A 24 V gear motor drives a carriage axle through two equal gears of 69 mm outside diameter, whose 20° teeth are centred 22 mm behind the motor's mounting face, and this piece hangs the motor under the chassis and closes the front of the gear guard. From the motor's shaft, the chassis' underside is 71 mm up and has two M5 slots 48 mm apart, 22 mm in front of the motor's mounting face; the 12 mm axle passes 59.8 mm to the right and 27.9 mm up; the guard's opening spans −39 to +98 mm across and starts 39 mm down, but the chassis' end wall hangs to 47 mm above the shaft from 90 mm rightward, and the cover's end wall to 45 mm from 94 mm rightward. The motor has a 22 mm spigot, four M5 threads at 44 × 40 mm and a gearbox 44 mm deep, weighs 1.5 kg and gives 2.2 N·m; damp surroundings, 200 a year.

One plate can hold the motor and shut the guard, so the bracket is an L: an upright plate and a top flange that turns forward over the gearbox.

The flange's screws lie 22 mm from the motor's face, over the middle of the 44 mm gearbox, so its weight doesn't pry the flange open. The gears push with 2.2/0.033 = 67 N at the teeth, or 67/cos 20° = 71 N with the part that spreads them. That is parallel to the plate, but 22 + 22 = 44 mm behind the flange's screws, and in one direction of travel it points almost straight down, so it does pry the flange, with 71 × 44 = 3100 N·mm. Across the 113 mm of flange that the two holes leave, 2.66 mm sheet then bears 3100/(113 × 2.66²/6) = 23 MPa, far below the 140 MPa at which DC01 may yield.

The plate is 137 mm wide at gear height. To the right it steps down to 43 mm above the shaft and passes 4 mm under the chassis' end wall and 2 mm under the cover's. A 22.3 mm bore centres the motor, and a 16 mm hole leaves the axle 2 mm all round. It is laser-cut, folded once and powder coated.

CAD program (OpenSCAD, mm):

```openscad
// Motor bracket. The origin is on the gear motor's shaft and face. The plate shuts the gear guard from the front.

$fn = 96;
eps = 0.01;

SIDES = [-1, 1];
GAUGE_12 = 2.66;
CLEARANCE_5 = 5.5;  // ISO 273, medium
RAIL_TOP = 500;
CHASSIS_TOP = 567;
CHASSIS_UNDER = CHASSIS_TOP - GAUGE_12;
TREAD_D = 42;
AXLE_D = 12;
AXLE_X = 160;
AXLE_Z = RAIL_TOP + TREAD_D / 2;
MODULE = 1.5;
TEETH = 44;
MESH_ANGLE = 25;
DRIVE_X = AXLE_X - MODULE * TEETH * cos(MESH_ANGLE);
DRIVE_Z = AXLE_Z - MODULE * TEETH * sin(MESH_ANGLE);
DRIVE_HOLES = [44, 40];
BRACKET_FOOT = 34;
BRACKET_HOLES = [[-24, -22], [24, -22]];
GUARD_X = [61.5, 186, 198.5];
GUARD_Z = [454, 536];

top = CHASSIS_UNDER - DRIVE_Z;
left = GUARD_X[0] - DRIVE_X;
step = GUARD_X[1] - DRIVE_X;
right = GUARD_X[2] - DRIVE_X;
low = GUARD_Z[0] - DRIVE_Z;
high = GUARD_Z[1] - DRIVE_Z;
corner = 3;

function arc(centre, radius, from, to, steps = 24) =
    [for (i = [0 : steps])
        let (a = from + (to - from) * i / steps)
        centre + radius * [cos(a), sin(a)]];

// The section of the folded sheet, in y and z; the inside radius is one thickness.
module folded() {
    bend = [-GAUGE_12, top - 2 * GAUGE_12];
    polygon(concat(
        [[GAUGE_12, low - eps]],
        arc(bend, 2 * GAUGE_12, 0, 90),
        [[-BRACKET_FOOT, top], [-BRACKET_FOOT, top - GAUGE_12]],
        arc(bend, GAUGE_12, 90, 0),
        [[0, low - eps]]
    ));
}

// The bracket's front view, in x and z; it runs on past the fold, where the corners stay sharp.
module front() {
    over = top + 3 * corner;
    offset(r = corner) offset(delta = -corner)
        offset(r = -corner) offset(delta = corner)
            polygon([[left, low], [right, low], [right, high],
                     [step, high], [step, over], [left, over]]);
}

// A hole through the plate, at x and z.
module plate_hole(x, z, d) {
    translate([x, GAUGE_12 + eps, z])
        rotate([90, 0, 0])
            cylinder(d = d, h = GAUGE_12 + 2 * eps);
}

difference() {
    intersection() {
        translate([left - eps, 0, 0])
            rotate([90, 0, 90])
                linear_extrude(right - left + 2 * eps)
                    folded();
        translate([0, GAUGE_12 + eps, 0])
            rotate([90, 0, 0])
                linear_extrude(BRACKET_FOOT + GAUGE_12 + 2 * eps)
                    front();
    }

    for (p = BRACKET_HOLES)
        translate([p[0], p[1], top - GAUGE_12 - eps])
            cylinder(d = CLEARANCE_5, h = GAUGE_12 + 2 * eps);

    plate_hole(0, 0, 22.3);
    plate_hole(AXLE_X - DRIVE_X, AXLE_Z - DRIVE_Z, AXLE_D + 4);
    for (a = SIDES, b = SIDES)
        plate_hole(a * DRIVE_HOLES[0] / 2, b * DRIVE_HOLES[1] / 2, CLEARANCE_5);
}
```
